On a mower's lift shaft, an actuator's eye pivots on an M8 bolt between two steel plates. The eye is the end of a 20 mm round rod with two flats, 18 mm apart and 8.7 mm wide, but the plates are 33 mm apart, so it could wander along the bolt.

Design the piece that keeps it central, one against each plate:
- leave a 19 mm gap for the eye
- let the bolt pass freely; the plates' own holes carry its 1,500 N
- stay in place when the bolt is drawn out in service
- 4,000 a year

Two equal pieces share what is left of the gap: (33 − 19) / 2 = 7 mm each. A loose spacer would drop out with the bolt, so each is welded to its plate.

The piece is a slice of thick-walled S235 tube, 16 mm outside and 9 mm inside, sawn to 7 mm and tumbled. The bore leaves 0.5 mm around the bolt, so the boss never takes the bolt's load, even if the weld pulls it slightly off centre. The outside leaves a ring 3.5 mm wide. The eye's flats are narrower than the boss, so they rub on about half of that ring, in two patches along the rod. That is enough to keep the eye central, as the actuator pushes across the bolt and not along it.

The part in CadQuery (millimetres):

```python
"""Fork boss. Centres an actuator's eye between crank and cheek"""

import cadquery as cq

THICK = 6
CLEAR = {3: 3.4, 4: 4.5, 5: 5.5, 6: 6.6, 8: 9, 10: 11}
CROSS_SLEEVE_D = 16
CRANK_Y = 284
BALL_W = 15
FORK_PLAY = 0.8
CHEEK_YS = (323, CRANK_Y - BALL_W - FORK_PLAY - THICK)
FORK_GAP = 19
TIE_L = CHEEK_YS[0] - CRANK_Y - THICK
FORK_BOSS_L = (TIE_L - FORK_GAP) / 2
d = CROSS_SLEEVE_D
wall = (CROSS_SLEEVE_D - CLEAR[8]) / 2
half_length = FORK_BOSS_L / 2

tube = (
    cq.Workplane("XY")
    .circle(d / 2)
    .circle(d / 2 - wall)
    .extrude(half_length, both=True)
)

result = tube
```
